- Upper half of a split-core current transformer: it hangs on an installed cable, encloses the coil and carries a hinged jaw.
- Datum, in mm: window centre at the split; x toward the hinge, y along the cable, z up.
- Insulated cable, 20 to 42 diameter, pressed up to z 14.2 between x ±21.3.
- Two clamps, pushed up by hand (40 N at most), must hold at every 1.6 step. Legs 6.4 × 2.4 at x ±25.6, inner faces y ±27.9; teeth 1 deep, facing outward.
- The jaw pulls down with 23 N at x 0. Pin: 2 diameter, x 30.9, z -2.9; knuckles within y ±13.4. Catch edge: x -32.5, z -8.4, undercut 12°; released by thumb.
- Taped core: x ±27.95, y ±10.65, top z 32.8, pushed up by a liner closing the case. Coil: y ±23; terminals to z 52.2.
- Lead, 5.4 diameter, leaves high at -x.
- Indoors, -5 to 50 °C; winding 120 °C; IP20; 30,000 a year.

The case must hold a cable, a core and a sprung jaw. At 30,000 a year, one injection moulding can include the guides, pawls, latch and hinge lugs. PA6 V0 is flame-retardant and lets the thin parts bend.

Each pawl bites 0.9 mm into the clamp's teeth. With a 1.59 mm root and about 10 mm free, its strain is 1.5 × 1.59 × 0.9/10² = 2.1%, acceptable for occasional use.

The latch carries 23 × 30.9/63.8 = 11 N. Its barb overlaps the catch by 0.8 mm and hooks back by the same 12°, so the pull cannot work it off. The tongue hangs on a 0.8 mm neck, and the wall above it is thinned to 0.9 mm so that it bends too.

The liner's rebate leaves a 0.7 mm lip. It is filled behind the hinge lugs, which therefore root in about 2 mm of wall.

Four ribs seat the core's shoulders and four more fence its sides. The lead leaves through a 7 mm notch, too narrow for a finger.

The model, in CadQuery:

```python
"""Upper housing."""

import cadquery as cq
from math import radians, sqrt, tan

DRAFT, LOW_DRAFT = 1, 0.5
SLOPE, LOW_SLOPE = tan(radians(DRAFT)), tan(radians(LOW_DRAFT))
PLAY = 0.2
WINDOW_X = 21.3
ARCH_H, ARCH_R = 14.2, 11
LINER_T, FOOT_T, LIP = 0.8, 1.2, 0.7  # the liners lie in rebates behind a lip
UPPER_X, UPPER_Y, UPPER_H = 30.5, 27.8, 54.5
WALL, CORNER, TOP_CHAMFER, DOME_R = 1.8, 5.6, 2, 800
STEP, STEP_ARC = 0.3, ((-32, 50.8), (0, 46.4), (32, 32))
DIMPLE_D, DIMPLE_DEEP, GATE_D = 5, 0.5, 1.6
NOTCH_W, NOTCH_X, NOTCH_Z, EAVE_Z = 7, -23.8, 48.8, 53.4
RIB_T, SEAT_X, SEAT_Y, SEAT_Z, FENCE_Z = 1, 24.8, 4.6, 30, 24  # ribs that carry the core's shoulders
GUIDE_X, GUIDE_Y, GUIDE_H, GUIDE_FROM, GUIDE_R, GUIDE_WALL = 31.4, 34.5, 7.6, 15, 0.8, 1.3
PAWL_W, PAWL_T, PAWL_H, PAWL_ROOT, PAWL_GAP, PAWL_LEAN = 3.5, 1.4, 12.7, 1.2, 1, 0.1
PAWL_BITE = 0.9
NAIL_GAP = 0.8
LEG_PLAY = 0.25
CORED_D = 2.4
TONGUE_X, TONGUE_Y, SHOULDER_TOP, SHOULDER_Z, SHOULDER_R, BROW_Y, BROW_H = 32.3, 10, 0.8, -1.2, 2.7, 11.6, 2.4
SEAL_D, SEAL_PITCH, SEAL_Z = 2.5, 6.2, -5
TONGUE_BACK, TONGUE_TIP, NECK_T, NECK_GAP = 31.1, -10.6, 0.8, 0.7
CATCH_X = 32.5
CATCH_Z = -8.2
BARB_X = 33.3
BARB_Y = 4
BARB_LAND = 0.3
HOOK = 12  # barb and catch hook back by this angle, so that the spring cannot work them apart
PANEL_T, PANEL_W, PANEL_H = 0.9, 41, 18  # the wall over the tongue is thin and clear of the liner, and bends with it
POCKET_X = 34.5
SILL_Z = -5.2
HINGE_X = 30.9
HINGE_Z = -2.9
KNUCKLE_R = 2.4
KNUCKLE_Y = 13.4
LUG_W = 3.4
LUG_H = 7
LUG_BORE = 2.1
LUG_Y = KNUCKLE_Y + PLAY
LOWER_H = 41.5
CORE_X, CORE_T, CORE_W, CORE_R = 22.5, 5.3, 21, 0.8
FLOAT = 1.6
CUT_Z = HINGE_Z - FLOAT / 2  # the cut faces lie inside the jaw, at the height where they meet without sliding
YOKE_Z = 30
UPPER_LEG = YOKE_Z - CORE_T / 2 - CUT_Z
FILM_T = 0.15
BORE_W = CORE_W + 2 * (FILM_T + PLAY)
CLAMP_T = 2.4
LEG_X = 25.6
LEG_W = 6.4
PITCH = 1.6
TOOTH_LAND = 0.2
TEETH_FROM = 16
PAWL_Z = TEETH_FROM + 23 * PITCH - LOWER_H  # the pawls stand in the 23rd tooth
CLAMP_Y = UPPER_Y + PLAY / 2
PAWL_Y = UPPER_Y + CLAMP_T + LEG_PLAY
LEAD_ANGLE = 35


def flared(x, y, start, end, angle):
    """A block from z = start, where it spans x and y, to z = end, its sides leaning out by angle."""
    spread = 2 * (end - start) * tan(radians(angle))
    return (
        cq.Workplane(origin=(sum(x) / 2, sum(y) / 2, end))
        .rect(x[1] - x[0] + spread, y[1] - y[0] + spread)
        .extrude(start - end, taper=angle)
    )


def window(high, radius, grow=0):
    """The upper half of the window, right through along y."""
    x, top = WINDOW_X + grow, high + grow
    lean = top * LOW_SLOPE
    return (
        cq.Workplane("XZ")
        .polyline([(-x, 0), (x, 0), (x - lean, top), (lean - x, top)])
        .close()
        .extrude(GUIDE_Y + 1, both=True)
        .edges("|Y and >Z")
        .fillet(radius + grow)
    )


def upper_prism(inset):
    """The upper housing's drafted octagon, inset from its outside."""
    x, y = UPPER_X - inset, UPPER_Y - inset
    c = CORNER - inset * (2 - sqrt(2))
    return (
        cq.Workplane()
        .polyline([(x, c - y), (x, y - c), (x - c, y), (c - x, y),
                   (-x, y - c), (-x, c - y), (c - x, -y), (x - c, -y)])
        .close()
        .extrude(UPPER_H + 1, taper=DRAFT)
    )


def up_to_arc(arc):
    """All that lies between the split and an arc through three points (x, z)."""
    return (
        cq.Workplane("XZ")
        .moveTo(*arc[0])
        .threePointArc(arc[1], arc[2])
        .lineTo(arc[2][0], 0)
        .lineTo(arc[0][0], 0)
        .close()
        .extrude(GUIDE_Y, both=True)
    )


def domed(inset, top, bevel=0):
    """The upper housing's octagon under its shallow dome."""
    body = upper_prism(inset)
    if bevel:
        body = body.faces(">Z").edges().chamfer(bevel + 1)
    return body.intersect(cq.Workplane("XZ", origin=(0, 0, top - DOME_R)).sphere(DOME_R))


def upper_room():
    """The hollow of the upper housing, with the liner's rebate."""
    # behind the latch's thin wall
    panel = (
        cq.Workplane("XZ")
        .polyline([(0, 0), (0, FENCE_Z), (WALL + PLAY + FENCE_Z * SLOPE - UPPER_X, FENCE_Z),
                   (PANEL_T + PANEL_H * SLOPE - UPPER_X, PANEL_H), (PANEL_T - UPPER_X, 0)])
        .close()
        .extrude(PANEL_W / 2, both=True)
    )
    # the roof's edge is bevelled along the lead
    low = EAVE_Z - WALL
    eave = (
        cq.Workplane("XZ")
        .polyline([(NOTCH_X, EAVE_Z), (NOTCH_X, low), (NOTCH_X + WALL / tan(radians(LEAD_ANGLE / 2)), low)])
        .close()
        .extrude(NOTCH_W / 2, both=True)
    )
    return domed(WALL, UPPER_H - WALL).union(upper_liner_blank()).union(panel).union(eave)


def guide():
    """The guide at +x, +y with its pawl."""
    width, depth = GUIDE_X - WINDOW_X + 2, GUIDE_Y - GUIDE_FROM
    loop = (
        cq.Workplane(origin=(GUIDE_X - width / 2, GUIDE_Y - depth / 2, 0))
        .placeSketch(cq.Sketch().rect(width, depth).vertices().fillet(GUIDE_R))
        .extrude(GUIDE_H, taper=DRAFT)
        .faces(">Z")
        .edges()
        .fillet(GUIDE_R / 2)
    )
    # the leg's slot
    half = LEG_W / 2 + PLAY
    loop = loop.cut(flared((LEG_X - half, LEG_X + half), (UPPER_Y, PAWL_Y), 0, GUIDE_H, LOW_DRAFT))
    # room for the pawl to bend
    half = PAWL_W / 2 + PAWL_GAP
    loop = loop.cut(
        flared((LEG_X - half, LEG_X + half), (CLAMP_Y, GUIDE_Y - GUIDE_WALL), PAWL_ROOT, GUIDE_H, LOW_DRAFT)
    )
    # pawl
    face, tip = PAWL_Y + PAWL_LEAN, CLAMP_Y + CLAMP_T - PAWL_BITE
    pawl = (
        cq.Workplane("YZ", origin=(LEG_X, 0, 0))
        .polyline([(PAWL_Y, 0), (face + PAWL_T + PAWL_H * LOW_SLOPE, 0), (face + PAWL_T, PAWL_H),
                   (face + NAIL_GAP, PAWL_H), (face, PAWL_Z), (tip, PAWL_Z),
                   (tip, PAWL_Z - TOOTH_LAND / 2), (face, PAWL_Z - PITCH)])
        .close()
        .extrude(PAWL_W, both=True)
    )
    foot, top = PAWL_W / 2, PAWL_W / 2 - PAWL_H * LOW_SLOPE
    front = (
        cq.Workplane("XZ", origin=(LEG_X, 0, 0))
        .polyline([(-foot, 0), (foot, 0), (top, PAWL_H), (-top, PAWL_H)])
        .close()
        .extrude(-GUIDE_Y)
        .edges("|Y and >Z")
        .fillet(GUIDE_R / 2)
    )
    return loop.union(pawl.intersect(front))


def on_hook(x):
    """The point of the latch's bearing face that lies x from the middle."""
    return -x, CATCH_Z + (x - BARB_X) * tan(radians(HOOK))


def tongue_bar():
    """The section of the latch tongue and its barb, as wide as the brow."""
    shank, root = CATCH_X - PLAY / 2, GUIDE_X - NECK_T
    return (
        cq.Workplane("XZ")
        .moveTo(-TONGUE_X, SHOULDER_Z)
        .radiusArc((SHOULDER_TOP * SLOPE - GUIDE_X, SHOULDER_TOP), SHOULDER_R)
        .lineTo(-root, SHOULDER_TOP)
        .lineTo(PLAY / 2 - TONGUE_BACK, 0)
        .lineTo(-TONGUE_BACK, CATCH_Z)
        .lineTo(-TONGUE_BACK - BARB_LAND, TONGUE_TIP)
        .lineTo(-TONGUE_BACK - NECK_T, TONGUE_TIP)
        .lineTo(-BARB_X, CATCH_Z - BARB_LAND)
        .lineTo(*on_hook(BARB_X))
        .lineTo(*on_hook(shank))
        .close()
        .extrude(BROW_Y, both=True)
    )


def tongue():
    """The latch tongue. A sealing wire goes in at its two holes, down through the jaw's pocket and back outside it."""
    side = [(BARB_Y - PLAY, TONGUE_TIP), (BARB_Y, CATCH_Z + BARB_LAND),
            (TONGUE_Y - PLAY, SILL_Z), (TONGUE_Y, 0), (TONGUE_Y, BROW_H)]
    outline = (
        cq.Workplane("YZ")
        .polyline(side + [(-y, z) for y, z in reversed(side)])
        .close()
        .pushPoints([(-SEAL_PITCH / 2, SEAL_Z), (SEAL_PITCH / 2, SEAL_Z)])
        .circle(SEAL_D / 2)
        .extrude(-POCKET_X)
    )
    return tongue_bar().intersect(outline)


def neck_room():
    """Frees the tongue behind and at its sides, so that it hangs from the top of the brow"""
    height = BROW_H - NECK_T
    neck = cq.Workplane(origin=(-GUIDE_X, 0, 0)).box(2 * NECK_T, 2 * TONGUE_Y, height, centered=(True, True, False))
    return (
        cq.Workplane(origin=(-GUIDE_X, 0, 0))
        .box(2 * WALL, 2 * (TONGUE_Y + NECK_GAP), height, centered=(False, True, False))
        .cut(neck)
        .edges(cq.selectors.NearestToPointSelector((NECK_T - GUIDE_X, 0, height)))
        .fillet(NECK_T / 2)
    )


def corner_pins():
    """Holes that core out the guides' roots"""
    return (
        cq.Workplane()
        .rarray(2 * (GUIDE_X - CORED_D), 2 * (UPPER_Y - CORED_D), 2, 2)
        .circle(CORED_D / 2)
        .extrude(GUIDE_H - WALL, taper=DRAFT)
    )


def notch():
    """The lead's way out."""
    return flared((-GUIDE_X, NOTCH_X), (-NOTCH_W / 2, NOTCH_W / 2), NOTCH_Z, UPPER_H, 3 * DRAFT)


def upper_liner_blank():
    return (
        window(ARCH_H, ARCH_R, LINER_T)
        .union(cq.Workplane().box(2 * UPPER_X, 2 * UPPER_Y, FOOT_T, centered=(True, True, False)))
        .intersect(upper_prism(LIP))
    )


def core_half(leg, skin=0):
    """A U cut from the wound loop, standing on its two faces; skin thickens it all round."""
    def arch(grow):
        return (
            cq.Workplane()
            .box(2 * (CORE_X + grow), CORE_W + 2 * skin, leg + grow, centered=(True, True, False))
            .edges("|Y and >Z")
            .fillet(CORE_R + grow)
        )

    return arch(CORE_T + skin).cut(arch(-skin))


housing = domed(STEP, UPPER_H, TOP_CHAMFER)

# the skin stands out under a sweeping step
housing = housing.union(upper_prism(0).intersect(up_to_arc(STEP_ARC)))

housing = housing.union(guide().mirror("YZ", union=True).mirror("XZ", union=True))

# root of the tongue
brow = (
    cq.Workplane(origin=(WALL / 2 - GUIDE_X, 0, 0))
    .rect(WALL, 2 * BROW_Y)
    .extrude(BROW_H, taper=DRAFT)
    .faces(">Z")
    .edges("<X")
    .fillet(GUIDE_R)
)
housing = housing.union(brow).cut(neck_room()).union(tongue())

# hinge lugs
lugs = (
    cq.Workplane("XZ", origin=(0, -LUG_Y, 0))
    .moveTo(HINGE_X - KNUCKLE_R, HINGE_Z)
    .threePointArc((HINGE_X, HINGE_Z - KNUCKLE_R), (HINGE_X + KNUCKLE_R, HINGE_Z))
    .lineTo(HINGE_X + KNUCKLE_R, 0)
    .lineTo(UPPER_X - PLAY, LUG_H)
    .lineTo(HINGE_X - KNUCKLE_R, 0)
    .close()
    .moveTo(HINGE_X, HINGE_Z)
    .circle(LUG_BORE / 2)
    .extrude(LUG_W)
    .mirror("XZ", union=True)
)
housing = housing.union(lugs)

housing = housing.cut(upper_room()).cut(window(ARCH_H, ARCH_R)).cut(corner_pins())

# ribs: seats on the core's shoulders, and fences beside them
fence_y = BORE_W / 2 + PLAY + RIB_T / 2
seat, fence = (
    flared((SEAT_X, UPPER_X), (y - RIB_T / 2, y + RIB_T / 2), z, UPPER_H - WALL, LOW_DRAFT)
    for y, z in ((SEAT_Y, SEAT_Z), (fence_y, FENCE_Z))
)
# and a spine over each lug
spine = flared((HINGE_X - KNUCKLE_R, HINGE_X), (LUG_Y, LUG_Y + LUG_W), 0, UPPER_H - WALL, DRAFT)
ribs = (
    seat.union(fence)
    .mirror("YZ", union=True)
    .union(spine)
    .mirror("XZ", union=True)
    .intersect(upper_prism(LIP))
    .cut(core_half(UPPER_LEG, FILM_T).translate((0, 0, CUT_Z)))
)
housing = housing.union(ribs).cut(notch())

dimple_r = DIMPLE_D**2 / (8 * DIMPLE_DEEP) + DIMPLE_DEEP / 2
housing = housing.cut(cq.Workplane("XZ", origin=(0, 0, UPPER_H - DIMPLE_DEEP + dimple_r)).sphere(dimple_r))

# the gate's stub, sunk in its dimple
housing = housing.union(
    cq.Workplane(origin=(0, 0, UPPER_H - DIMPLE_DEEP)).cylinder(2 * DIMPLE_DEEP, GATE_D / 2)
)

result = housing
```
